Petri dishes stand in the lower half of an incubator whose steel floor is heated from beneath. They must not stand on that floor. Design what goes between.

1. The inside of the incubator is 714 mm wide and 216 mm deep. A door sill takes up the front 30 mm.
2. A 30 W foil heater, 680 x 100 mm, is stuck under the floor, 74 to 174 mm from the front. It can reach 95 °C.
3. Fourteen stacks of eleven dishes stand on the part in two rows. Dishes are up to 92 mm across and 15 mm high, and weigh 54 N together.
4. The edge of the shelf above is 188 mm over the floor, and stacks must lift clear of the part.
5. Warm gas must be able to rise through it.
6. It lifts out by the front, without tools, to be washed with mild disinfectant.
7. Yearly need: 100.

Dishes on the bare floor would take heat straight from a 95 °C foil, so this is a low bench with 10 mm of gas beneath it. It is 11.2 mm high. A stack of 165 mm then leaves 12 mm under the shelf's edge for lifting.

The part is one laser-cut blank of 1.21 mm stainless 304, with a leg folded down along the front and back. Passivated, it can be washed bare. At 708 mm long it has 3 mm free at each end, and it stands loose, so with the sliding doors off it lifts straight out. The top is 178 mm deep; two rows of 92 mm dishes overhang it by about 3 mm front and back.

Twenty slots of 60 x 5 mm let warm gas up. But a full load covers nearly all of them: seven dishes to a row stand 92 to 103 mm apart, and the slots, 100 mm apart, lie under their middles. With these alone, gas leaves a full bench only by the open ends, through the 3 mm beside each wall, which misses point 5. So six more slots of 60 x 5 mm lie along the line between the two rows (y = 123), at 50, 150 and 250 mm to either side of the middle. Round dishes leave most of that line open: a 92 mm dish reaches over a slot only within √(46² - 43.5²) = 15 mm of its own middle, so at least half of each slot stays clear.

The load is small: 54 x 176/8 = 1,190 N mm, even on the 348 mm of sheet left between the six slots of the middle row, gives 14 MPa.

CAD program (CadQuery, mm):

```python
"""Floor plate. Stands loose on the heated floor; warm gas rises through its slots.

z = 0 is the floor; y = 0 is 1.21 mm ahead of the front edge of the incubator's inside.
"""

import cadquery as cq

LINER_T = 1.21
LENGTH, WIDTH, HEIGHT = 708, 176, 10  # width and height are inside the fold
MID_Y = 123


def grid(us, vs):
    return [(u, v) for u in us for v in vs]


def folded(length, width, height, t):
    """A sheet folded down along both long sides; inside radii are one thickness."""
    outside = (
        cq.Workplane("XY")
        .box(length, width + 2 * t, height + t, centered=(True, True, False))
        .edges("|X and >Z")
        .fillet(2 * t)
    )
    inside = (
        cq.Workplane("XY")
        .box(length, width, height, centered=(True, True, False))
        .edges("|X and >Z")
        .fillet(t)
    )
    return outside.cut(inside)


slots = (
    cq.Workplane("XY")
    .pushPoints(
        grid([-200, -100, 0, 100, 200], [55, 70, 176, 191])
        + grid([-250, -150, -50, 50, 150, 250], [MID_Y])  # between the two rows of dishes
    )
    .slot2D(60, 5)
    .extrude(20)
)

plate = folded(LENGTH, WIDTH, HEIGHT, LINER_T).translate((0, MID_Y, 0)).cut(slots)

result = plate
```
